Each driven wheel of a 28 kg indoor robot turns on an axle in an aluminium bearing block. Something must keep the bearings from leaving the block on the wheel's side. 2,000 are needed a year.

Datum: the block's outer face, on the axle's line.
- The outer bearing, a sealed 6001 (12 x 28 x 8 mm), ends flush with this face. Its inner ring, 17.1 mm across, turns.
- The face is 40 mm wide and reaches 21 mm above the axle.
- Four M4 cap screws pass through the block into the gearmotor behind, on a 35 mm circle at 45 degrees to the vertical. Their heads are 4 mm high.
- The wheel's hub is 16.6 mm across up to 8 mm from the face, and 30 mm beyond.
- Outward thrust when the robot is shoved sideways: 150 N.

A flat plate is enough: it only has to overlap the bearing's outer ring. I cut it by laser from 2 mm DC01 steel, tumble it and plate it with zinc.

The middle hole is 24 mm. That leaves 2 mm of plate over the rim of the 28 mm outer ring, and clears the turning inner ring by 3.4 mm and the hub by 3.7 mm.

The four motor screws also hold the cap, through 4.5 mm holes on their 35 mm circle, so it needs no screws of its own. A thrust of 150 N puts 38 N on each. Plate and screw heads stand 6 mm high together, which leaves 2 mm to the wide part of the hub.

The outline is a 38 mm square with 4 mm corners, so it stays inside the block's face.

CAD program (CadQuery, mm):

```python
"""Bearing cap."""

import cadquery as cq

MOTOR_PCD = 35
BLOCK_W = 40
BEARING_6001 = (12, 28, 8, 17.1)  # bore, outside, width, inner ring
CAP_T = 2

result = (
    cq.Workplane("XY")
    .box(BLOCK_W - 2, BLOCK_W - 2, CAP_T, centered=(True, True, False))
    .edges("|Z")
    .fillet(4)
    .faces(">Z")
    .workplane(origin=(0, 0, CAP_T))
    .hole(BEARING_6001[1] - 4)
    .polarArray(MOTOR_PCD / 2, 45, 360, 4)
    .hole(4.5)
)
```
